Our crawler's main switch must lie below the top face, so that a load or a slab can't press it, yet a thumb in a thick glove, 25 mm wide, must throw it.

Datum: the top face, at the centre of a 30 x 26 opening with 4 mm corners in a 3 mm plate; the long side lies across the robot. The plate also has two countersunk clearance holes for M3 screws, 20 mm to either side of the datum and 10 mm behind it. The rocker switch snaps into a 13.5 x 8.5 cut-out in a 2 mm panel, long side fore and aft, and with its rubber boot stands 4.5 above that panel. Below, two motors lie across the robot with their tops 6.75 under the datum; they leave the middle 24 mm free between their ends, but only 12 mm from 10.75 down. Their axis is 7 mm ahead of the centre.

Thumb load 50 N; splashes must stay out. 20 a year.

The boot decides the depth: 4.5 mm plus 0.3 gives a floor at 4.8, so the boot's top stays 0.3 under the face. The dish is as open as the plate allows, 27 x 23 mm, so the thumb's pad can sink in.

At 20 a year I print it in PA12. Its rim fits the opening with 0.2 mm a side, and a flange reaches 3 mm under the plate all round, which gives a face to bond and seal.

Over the motors the flange ends at 6 mm, 0.75 clear of them. The middle 22 mm, between the motor ends, goes down to 6.8; that gives the switch its 2 mm panel.

Two ears behind the motors, 5.5 thick, take melted-in M3 inserts, so screws back up the bond. Long roots tie them to the flange.

The model, in CadQuery:

```python
"""Switch well. An open dish: the switch lies just under the top plate's face, z = 0, clear of a payload or a slab, and a gloved thumb throws it."""

import math
import cadquery as cq

PLATE_T = 3
INSERT_D = 4
INSERT_BOSS_D = 8
INSERT_BOSS_H = 5.5
EAR_L = 16
LEAD_IN = 0.3
PRINT_GAP = 0.2  # play a side on printed pieces
WELL_L = 30
WELL_W = 26
WELL_R = 4
WELL_DEPTH, WELL_WALL, WELL_FLANGE, WELL_FLOOR, WELL_FLOOR_W = 4.8, 1.5, 3, 2, 22  # the floor is thick between the motors
WELL_SCREWS = [(-20, -10), (20, -10)]
SWITCH_CUT_L = 13.5
SWITCH_CUT_W = 8.5


def rounded_block(length, width, radius, depth, z=0):
    """A block with round corners, down from z."""
    return (
        cq.Workplane("XY", origin=(0, 0, z - depth))
        .box(length, width, depth, centered=(True, True, False))
        .edges("|Z")
        .fillet(radius)
    )


def insert_ears(body, places, z):
    """Ears below z, each with a hole for an insert and a long root toward the middle."""
    top = cq.Workplane("XY", origin=(0, 0, z))
    ears = (
        top.pushPoints([(x - math.copysign((EAR_L - INSERT_BOSS_D) / 2, x), y) for x, y in places])
        .slot2D(EAR_L, INSERT_BOSS_D)
        .extrude(-INSERT_BOSS_H)
    )
    holes = top.pushPoints(places).circle(INSERT_D / 2).extrude(-INSERT_BOSS_H)
    return body.union(ears).cut(holes)


well = (
    rounded_block(WELL_L - 2 * PRINT_GAP, WELL_W - 2 * PRINT_GAP, WELL_R - PRINT_GAP, PLATE_T)
    .faces(">Z")
    .edges()
    .chamfer(LEAD_IN)
)
well = well.union(
    rounded_block(WELL_L + 2 * WELL_FLANGE, WELL_W + 2 * WELL_FLANGE, WELL_R, WELL_FLANGE, -PLATE_T)
)
well = well.union(
    rounded_block(WELL_FLOOR_W, WELL_W + 2 * WELL_FLANGE, 2, WELL_DEPTH + WELL_FLOOR - PLATE_T, -PLATE_T)
)
well = insert_ears(well, WELL_SCREWS, -PLATE_T)
well = well.cut(
    rounded_block(WELL_L - 2 * WELL_WALL, WELL_W - 2 * WELL_WALL, WELL_R - WELL_WALL, WELL_DEPTH)
)
well = well.cut(
    cq.Workplane("XY").rect(SWITCH_CUT_W, SWITCH_CUT_L).extrude(-(WELL_DEPTH + WELL_FLOOR))
)

result = well
```
